A gearmotor in a dry box drives a pinion out in the pool water. Its own shaft is too short, so this part extends it through a bearing and two seals.

Datum: the gearmotor's front face, z outward.

- Motor shaft: 8 mm, ends at z = 16, with a flat 7 mm across over its last 12 mm. A boss on the motor reaches z = 2.5.
- Bearing 688 (8 x 16 x 5) at z = 19.5 to 24.5. Its outer ring slides in the housing, so the motor locates the shaft lengthwise.
- Two lip seals for 8 mm, from z = 26.5 to 36.5.
- Pinion: 8.02 mm bore with a flat at 6.52 mm, from z = 38.2; its web rests on the shaft's end at z = 47, held by an M3 screw.
- Housing bore before the bearing: 17.2 mm.
- Peak: 1.8 N m, and 97 N sideways at z = 45.5.
- Chlorinated or salt water. 200,000 a year.

Seal lips need a smooth, rustproof surface, so the shaft is turned from 316 stainless bar and ground.

A 16 mm hub slips over the motor's shaft, and an M4 set screw bears on the flat. That screw alone passes the 1.8 N m, so its grip is to be tested. The hub starts 1.5 mm clear of the motor's boss and fits the 17.2 mm bore.

The tooth force turns relative to the inner ring, so that ring must sit tight: its seat is 8 k5, against a 10 mm shoulder. Beyond it the shaft drops to 7.97 mm. The bearing then passes over the seals' surface without scoring it.

A relief at the shoulder gives the grinding wheel room. At its 7.6 mm the peak side force gives 97 x 23.5 / 43 = 53 MPa in bending, and the torque 1800 / 86 = 21 MPa in shear. Together that is √(53² + 3 x 21²) = 64 MPa, against a yield near 205.

The end is tapered to lead through the seal lips. It has a milled flat for the pinion and an M3 thread. The flat's edges and its square end, a step of 1.5 mm, can cut the lips as they pass. So a thin, smooth sleeve covers the shaft's end while the seals go on, and is then pulled off.

The part in build123d (millimetres):

```python
"""Output shaft. z is the distance from the robot's middle, with the gearmotor's front face at z = 114; the flat and the set screw face +x."""

from math import radians, tan
from build123d import *

FINE_DRAFT = 0.6
SHAFT_D = 8
PINION_FLAT = 6.5
SHAFT_END = 161
FLAT_X = 152
HUB_D = 16
HUB_X = (118, 132.5)
SET_SCREW_X = 124.5
HUB_BORE, SHOULDER_D, SHAFT_CHAMFER = (SHAFT_D + 0.02, 12.5), 10, 0.4
RELIEF, SHAFT_LEAD, SHAFT_TAP = (0.9, 0.2), (0.6, 1.5), (7, 9)  # wide and deep; deep and long; thread and drill
BEARING_X = 133.5
BEARING = (16, 5)
BEARING_FLOAT = 0.5
SEAT_END = BEARING_X + BEARING[1] + BEARING_FLOAT
SHAFT_SEAT, SHAFT_LAND = SHAFT_D + 0.004, SHAFT_D - 0.03  # 8 k5 under the inner ring, which passes clear over the seals' land


def slope(angle):
    return tan(radians(angle))


def polygon(points, plane=Plane.XY):
    with BuildSketch(plane) as sketch:
        Polygon(*points, align=None)
    return sketch.sketch


def half_section(*points):
    """The (radius, z) section of a round piece."""
    return polygon(points, Plane.XZ)


def slab(x0, x1, y0, y1, z0, z1):
    return Solid.make_box(abs(x1 - x0), abs(y1 - y0), abs(z1 - z0), Plane((min(x0, x1), min(y0, y1), min(z0, z1))))


def pin(d, tip, root, x=0, y=0, draft=FINE_DRAFT):
    """A round boss or hole along z: d across at its tip, and wider toward its root."""
    plane, long = Plane((x, y, tip), (1, 0, 0), (0, 0, root - tip)), abs(root - tip)
    return Solid.make_cone(d / 2, d / 2 + long * slope(draft), long, plane) if draft else Solid.make_cylinder(d / 2, long, plane)


r, hub, bore, c, (z0, z1) = SHAFT_D / 2, HUB_D / 2, HUB_BORE[0] / 2, SHAFT_CHAMFER, HUB_X
seat, land = SHAFT_SEAT / 2, SHAFT_LAND / 2
socket = [(0, z0 + HUB_BORE[1]), (bore, z0 + HUB_BORE[1]), (bore, z0 + c), (bore + c, z0)]
collar = [(hub - c, z0), (hub, z0 + c), (hub, z1 - c), (hub - c, z1), (SHOULDER_D / 2, z1), (SHOULDER_D / 2, BEARING_X)]
relief = [(r - RELIEF[1], BEARING_X), (r - RELIEF[1], BEARING_X + RELIEF[0])]
journal = [(seat, BEARING_X + RELIEF[0]), (seat, SEAT_END), (land, SEAT_END), (land, SHAFT_END - SHAFT_LEAD[1])]
with BuildPart() as shaft:
    revolve(half_section(*socket, *collar, *relief, *journal, (r - SHAFT_LEAD[0], SHAFT_END), (0, SHAFT_END)), Axis.Z)
    add(slab(PINION_FLAT - r, hub, -hub, hub, FLAT_X, SHAFT_END), mode=Mode.SUBTRACT)
    add([pin(d, SHAFT_END - deep, SHAFT_END, draft=0) for d, deep in zip((3, 2.5), SHAFT_TAP)], mode=Mode.SUBTRACT)  # M3
    add(Plane.YZ * pin(4, 0, hub + 1, 0, SET_SCREW_X, 0), mode=Mode.SUBTRACT)  # M4

result = shaft.part
```
